Slack leads lie in bows inside a robot's base, just above the floor. This part closes the base from below against dust. Datum: the base's vertical axis, x forward, y left, in mm.

- The base has a recess 12 deep from the floor. Its outline is a belt round a circle of radius 195 at (0, 0) and two of radius 18 at (207, ±132).
- Round the opening in its roof runs a land about 15 wide with sixteen M5 threads. Half are at radius 186.5, at 78.75°, 101.25°, 123.75°, 146.25° and 168.75° from x, and at (124, 162), (214.5, 138) and (216.5, 46). The rest mirror them in y.
- A 2 mm rubber band on that land seals when squeezed to 1.6.
- Nothing may touch the floor.
- It carries a few kilograms of leads at most.
- 300 a year.

The job is a flat lid that presses a rubber band evenly and stays inside a 12 mm recess. A blank of mild steel S235, laser-cut and painted, does that with no bend and no tool.

Height sets the upper limit on thickness. The squeezed gasket takes 1.6 mm and an M5 cap head 5 mm. With a 4 mm plate that makes 10.6 mm, so the heads stay 1.4 mm off the floor without countersinks. The plate has to bridge 73 to 94 mm between screws and press the rubber there too, which is why I don't go thinner.

The outline follows the recess 1 mm inside it, so a painted edge still drops in. The sixteen holes are 5.5 mm and lie about 7.5 mm from the edge, in the middle of the gasket band.

The part in build123d (millimetres):

```python
"""Sole cover."""

import math
from dataclasses import dataclass, replace
from build123d import *

FRONT = (1, 0, 0)
LEFT = (0, 1, 0)
UP = (0, 0, 1)
DOWN = (0, 0, -1)
METRIC = {3: (0.5, 3.4, 5.5, 6.5, 2.5), 4: (0.7, 4.5, 7, 8, 3), 5: (0.8, 5.5, 8.5, 10, 4), 6: (1, 6.6, 10, 11, 5),
          8: (1.25, 9, 13, 14.5, 6), 10: (1.5, 11, 16, 17.5, 8), 12: (1.75, 13.5, 18, 20, 10), 16: (2, 17.5, 24, 26, 14)}


def axis_of(way):
    return [abs(round(v)) for v in way].index(1)


def opposite(way):
    return tuple(-v for v in way)


def spot(way, level, a=0, b=0):
    place = [a, b]
    place.insert(axis_of(way), level)
    return Vector(*place)


def frame(way, level, a=0, b=0, turn=0):
    """The place of a round piece whose own z points that way."""
    return Plane(spot(way, level, a, b), x_dir=FRONT if axis_of(way) else LEFT, z_dir=way).location * Rot(0, 0, turn)


def polar(radius, angle, about=(0, 0)):
    return about[0] + radius * math.cos(math.radians(angle)), about[1] + radius * math.sin(math.radians(angle))


@dataclass(frozen=True)
class Screws:
    """A set of screws. Their heads face way; the tapped face is at level, the heads bear grip above it, sunk by sink."""
    name: str
    size: int
    length: float
    way: tuple
    level: float
    points: tuple
    grip: float = 0
    sink: float = 0
    fine: float = 0  # pitch, if not coarse
    port: float = 0  # depth of a grease way under the thread
    relief: tuple = None  # of a diamond pin: the place of the spigot or round pin toward which its head is relieved

    @property
    def pitch(self):
        return self.fine or METRIC[self.size][0]

    @property
    def thread(self):
        return self.length - self.grip + 2 * self.pitch

    @property
    def drilled(self):
        return max(self.port, self.thread + 2 * self.pitch)

    @property
    def seat(self):
        """The level on which the heads bear."""
        return self.level + sum(self.way) * self.grip

    @property
    def mating(self):
        """Dowels, as the other piece takes them."""
        return replace(self, way=opposite(self.way))

    @property
    def places(self):
        return [frame(self.way, self.level, *p) * Pos(0, 0, self.grip) for p in self.points]

    @property
    def copies(self):
        return [f"{self.name}-{k + 1}" for k in range(len(self.points))]

    def within(self, place):
        """The same set on the axes of a piece that stands at place."""
        own = [place.inverse() * frame(self.way, self.level, *p) for p in self.points]
        return replace(self, way=UP if own[0].z_axis.direction.Z > 0 else DOWN, level=round(own[0].position.Z, 6), points=tuple((p.position.X, p.position.Y) for p in own))


GASKET_FITTED = 1.6
SOLE_COVER, SOLE_COVER_THICK, SOLE_BAND = ((0, 0, 194), (207, -132, 17), (207, 132, 17)), 4, 15  # the gasket is a band along its edge
SOLE_HOLES = [*[polar(SOLE_COVER[0][2] - SOLE_BAND / 2, 180 - 22.5 * (k + 0.5)) for k in range(5)], (124, 162), (214.5, 138), (216.5, 46)]  # of the left half
SOLE_SCREWS = Screws("Sole cover screw", 5, 12, DOWN, 12, tuple((x, side * y) for x, y in SOLE_HOLES for side in (-1, 1)), SOLE_COVER_THICK + GASKET_FITTED)


def tangents(outline):
    """The straights of an outline: where the belt leaves each circle and meets the next."""
    straights = []
    for (a0, b0, r0), (a1, b1, r1) in zip(outline, (*outline[1:], outline[0])):
        angle = math.degrees(math.atan2(b1 - b0, a1 - a0) - math.acos((r0 - r1) / math.hypot(a1 - a0, b1 - b0)))
        straights.append((polar(r0, angle, (a0, b0)), polar(r1, angle, (a1, b1))))
    return straights


def drawn(outline):
    """An outline as a face on the xy plane."""
    if len(outline) == 1:
        return Face(Wire.make_circle(outline[0][2], Plane((*outline[0][:2], 0))))
    straights, edges = tangents(outline), []
    for (start, end), (following, _) in zip(straights, (*straights[1:], straights[0])):
        edges.append(Edge.make_line(start, end))
        if math.dist(end, following) > 1e-6:
            edges.append(Edge.make_tangent_arc(end, Vector(end) - Vector(start), following))
    return Face(Wire(edges))


def plate_holes(screws):
    with Locations(*screws.points):
        Circle(METRIC[screws.size][1] / 2, mode=Mode.SUBTRACT)


def sole_cover_blank():
    with BuildSketch() as blank:
        add(drawn(SOLE_COVER))
        plate_holes(SOLE_SCREWS)
    return blank.sketch


with BuildPart() as cover:
    extrude(sole_cover_blank(), SOLE_COVER_THICK)

result = cover.part
```
